A servo rotor that turns at up to 3,000 rpm is balanced in two planes, one at each end of its core, by drilling metal away. We need the ring that gives up this metal: two a motor, 24,000 a year.

The shaft's seat is 35.04 h5. In front, a shaft collar 39 across stands 5 mm from the core, and the ring fills this gap so that the core is stopped square. Behind, the ring keeps the core in place, and a fixed housing begins 7 mm from the core. The magnets start at radius 30 at the core's ends and mustn't be bridged by steel. The rotor is balanced with its brake hub on, which is 47.9 across and ends 18 mm in front of the core. The ring may not loosen when the motor is warm or reverses hard.

A plain ring in these numbers is pressed from steel powder; only its bore needs grinding. It is 5 thick, as the gap in front asks, which leaves 2 mm to the housing behind.

The outside is 54. That puts metal as far out as it can usefully go for drilling, yet stays 3 mm inside the magnets' bases, so it doesn't short their field. The brake hub stands in the way of a drill along the axis at the front ring, so both rings are drilled from the rim towards the axis, in the middle of their thickness. A hole 3 across and 6 deep takes away 0.3 g, or about 7 g mm, and leaves 1 mm of metal on each side.

The bore is 35 H6. On the 35.04 h5 seat it is between 0.013 and 0.04 tight, so the ring holds by its press fit, and steel on steel keeps that grip when warm. The end chamfers stop at a 0.2 flat, because punches with a feather edge would chip.

The model, in build123d:

```python
"""Balance ring."""

from build123d import *

LEAD_IN = 0.5
CORE_SEAT_D = 35
BALANCE_D = 54
BALANCE_T = 5


def drafted(profile, start, end, angle, edge=0):
    """A sketch extruded along Z from start to end, its walls leaning in by the draft angle, its far end rounded by edge."""
    neutral = Plane((0, 0, start), z_dir=(0, 0, end - start))
    with BuildPart() as prisms:
        for face in profile.faces():
            with BuildPart() as prism:
                extrude(Pos(0, 0, start) * face, end - start, dir=(0, 0, 1))
                draft(prism.faces().filter_by(Axis.Z, reverse=True), neutral, angle)
                if edge:
                    fillet(prism.faces().sort_by(Axis.Z, reverse=end > start)[0].edges(), edge)
    return prisms.part


def compact(outline, length):
    """A pressed powder part whose end chamfers stop at a flat, so that the punches have no feather edge."""
    with BuildSketch() as land:
        add(outline)
        offset(amount=-0.2, kind=Kind.INTERSECTION)
    with BuildPart() as pressed:
        extrude(Pos(0, 0, LEAD_IN) * outline, length - 2 * LEAD_IN)
        add(drafted(land.sketch, LEAD_IN, 0, 45))
        add(drafted(land.sketch, length - LEAD_IN, length, 45))
    return pressed.part


bore = CORE_SEAT_D

with BuildSketch() as outline:
    Circle(BALANCE_D / 2)
    Circle(bore / 2, mode=Mode.SUBTRACT)

result = compact(outline.sketch, BALANCE_T)
```
